- Closes one side of a sewer crawler's hull, over a chain case, and carries the outer bearing of two wheel axles.
- Datum: the hull's side face, midway between the axles. Axles at x = ±98.425.
- Hull face: 250 × 60 mm, corners chamfered 8 mm. It can be drilled to suit. The inner bearings sit in the hull, and each axle's two bearings must stay in line.
- The chain case is up to 41 mm high. A 2 mm seal cord runs round it in the hull's face, centreline 244 × 45.4 mm with 18 mm corners.
- Each outer bearing comes in a carrier with a 33.96 mm spigot that has an O-ring round it, a 48 mm flange 3 mm thick, and four M3 clearance holes on a 41 mm circle at 45°.
- Wheels turn 14 mm outside the hull's face. They are dished, and stand 26 mm outside it within 33.5 mm of the axle's centre.
- Load: 1.2 kN across a bearing on a hard landing. Sewage to 3 m deep.
- 400 a year, left and right.

The bearings' line matters most, so the cover is located by dowels and only clamped by its screws. I mill it from 6061 and anodise it.

- **Location:** a reamed 3.02 mm hole at the rear dowel and a 4 × 3.04 mm slot at the front one, so the pitch between them needn't be exact. Both are repeated along the other long edge, and one cover then fits either side.
- **Plate:** 5 mm, with twelve M3 screws outside the seal cord, their heads sunk 2.5 mm. At about 1.5 kN each and 0.15 friction they hold 2.7 kN at the cover's middle. A landing on one wheel acts 98 mm off the middle and also turns the cover; there they hold about 1.5 kN, still above the 1.2 kN landing load. The eight counterbores along the long edges are milled out through the edge, 6 mm wide. Round ones would leave a sliver of 0.3 mm and break into the edge's chamfer.
- **Bosses:** the carriers' screws lie inside the seal line, so a through hole would let water in. Round bosses of 48 mm add 3.5 mm. The tapped holes end about 7.3 mm deep in 8.5 mm and stay blind.
- **Bores:** 34 mm for the spigots, with a 0.6 mm lead-in for the carrier's O-ring.

The part in build123d (millimetres):

```python
"""Side cover."""

import math
from build123d import *

SIDES = (1, -1)  # the signs of mirrored places
CHAIN_PITCH = 6.35
CHAIN_SPAN = 31
AXLE_X = CHAIN_PITCH * CHAIN_SPAN / 2
PRESS = 0.02  # by which the rear dowel's hole is over size
CARRIER_PILOT = 34
CARRIER_FLANGE = 48
CARRIER_BC = 41
CARRIER_BOSS = 3.5  # on the side covers, so that the carriers' screw holes stay blind
HULL_X = 125
HULL_Z = 30
HULL_CHAMFER = 8
COVER_T, COVER_SINK, COVER_EDGE, SCREW_PITCH = 5, 2.5, 0.6, 49.2
SIDE_SCREWS = [(k * SCREW_PITCH, s * 26.7) for k in (-1.5, -0.5, 0.5, 1.5) for s in SIDES] + [(k * 118, s * 22.5) for k in SIDES for s in SIDES]
SIDE_DOWEL, SIDE_DOWEL_OUT, SIDE_DOWELS = (3, 8), 2.5, [(k * 94, 26.7) for k in SIDES]  # they hold each axle's two bearings in line
DOWEL_SLOT, DOWEL_SINK = (4, SIDE_DOWEL[0] + 0.04), SIDE_DOWEL_OUT + 0.3  # the rear dowel locates a side cover, and the front one clocks it in a slot
PITCH = {1.6: 0.35, 2: 0.4, 2.5: 0.45, 3: 0.5, 4: 0.7, 5: 0.8, 6: 1}
CLEARANCE = {1.6: 1.8, 2: 2.4, 2.5: 2.9, 3: 3.4, 4: 4.5}
COUNTERBORE = {2: 4.2, 2.5: 5, 3: 6}
LEAD_IN = 0.4
POINT, JIG_POINT = [0.5 / math.tan(math.radians(angle / 2)) for angle in (140, 118)]  # a drill's point on the mill and in a jig, per unit of diameter


def polar(r, angle):
    return r * math.cos(math.radians(angle)), r * math.sin(math.radians(angle))


def bolt_circle(d, count=4, start=45):
    return [polar(d / 2, start + 360 * k / count) for k in range(count)]


X, Y, Z = Vector(1, 0, 0), Vector(0, 1, 0), Vector(0, 0, 1)
CUT = Mode.SUBTRACT


def level(z):
    return Plane.XY.offset(z)


def at(origin, z_dir=Z, x_dir=None):
    """A place whose z axis points along z_dir."""
    return Plane(origin, x_dir=x_dir if x_dir is not None else Y if abs(z_dir.X) > 0.9 else X, z_dir=z_dir).location


def circles(points, d, mode=Mode.ADD):
    with Locations(*points):
        Circle(d / 2, mode=mode)


def half_section(points):
    """Radius and height of a turned piece, ready to revolve about Z."""
    with BuildSketch(Plane.XZ) as sketch:
        Polygon(*points, align=None)
    return sketch.sketch


def turned(points):
    with BuildPart() as part:
        revolve(half_section(points), Axis.Z)
    return part.part


def bored(*steps):
    """A stepped hole with flat floors: diameter and depth of each step."""
    tops = [0] + [depth for _, depth in steps]
    return turned([(0, 0), *[p for (d, depth), top in zip(steps, tops) for p in ((d / 2, -top), (d / 2, -depth))], (0, -tops[-1])])


def tapped(d, depth, tip=POINT):
    """A blind thread; its core hole goes two pitches deeper."""
    core, bottom = d - PITCH[d], depth + 2 * PITCH[d]
    return turned([(0, 0), (d / 2, 0), (d / 2, -depth), (core / 2, -depth), (core / 2, -bottom), (0, -bottom - tip * core)])


def reamed(d, depth):
    """A blind hole for a pin; its drill goes a little deeper."""
    core = round(d - 0.2, 1)
    return turned([(0, 0), (d / 2, 0), (d / 2, -depth), (core / 2, -depth), (core / 2, -depth - 0.7), (0, -depth - 0.7 - POINT * core)])


def lead_in(d, size=LEAD_IN, angle=45):
    depth = size / math.tan(math.radians(angle))
    return turned([(0, 0), (d / 2 + size, 0), (d / 2, -depth), (0, -depth)])


def holes(cutter, points, normal, x_dir=None):
    """Takes the cutter out of the open part at each point of a face with that outward normal."""
    with Locations(*[at(p, normal, x_dir) for p in points]):
        add(cutter, mode=CUT)


def hull_side():
    with BuildSketch() as sketch:
        Rectangle(2 * HULL_X, 2 * HULL_Z)
        chamfer(sketch.vertices(), HULL_CHAMFER)
    return sketch.sketch


with BuildPart() as cover:
    extrude(hull_side(), COVER_T)
    chamfer(cover.edges().group_by(Axis.Z)[-1], COVER_EDGE)
    holes(bored((CLEARANCE[3], COVER_T)), [(x, y, COVER_T) for x, y in SIDE_SCREWS], Z)
    # The first eight counterbores run out through the long edges, where round ones would leave a sliver of 0.3
    with BuildSketch(level(COVER_T)):
        circles(SIDE_SCREWS[8:], COUNTERBORE[3])
        with Locations(*[(x, math.copysign(HULL_Z, y)) for x, y in SIDE_SCREWS[:8]]):
            SlotCenterToCenter(2 * (HULL_Z - SIDE_SCREWS[0][1]), COUNTERBORE[3], rotation=90)
    extrude(amount=-COVER_SINK, mode=CUT)
    # Bosses for the seal carriers
    top = COVER_T + CARRIER_BOSS
    with BuildSketch(level(COVER_T)):
        circles([(k * AXLE_X, 0) for k in SIDES], CARRIER_FLANGE)
    extrude(amount=CARRIER_BOSS)
    bores = [(k * AXLE_X, 0, top) for k in SIDES]
    holes(bored((CARRIER_PILOT, top)), bores, Z)
    holes(lead_in(CARRIER_PILOT, COVER_EDGE), bores, Z)
    holes(tapped(3, 5.8), [(k * AXLE_X + x, y, top) for k in SIDES for x, y in bolt_circle(CARRIER_BC)], Z)
    # A dowel hole and a slot along each edge, so that one cover suits both sides
    front, rear = [[(x, s * y, 0) for s in SIDES] for x, y in SIDE_DOWELS]
    holes(reamed(SIDE_DOWEL[0] + PRESS, DOWEL_SINK), rear, -Z)
    with BuildSketch():
        with Locations(*front):
            SlotOverall(*DOWEL_SLOT)
    extrude(amount=DOWEL_SINK, mode=CUT)

result = cover.part
```
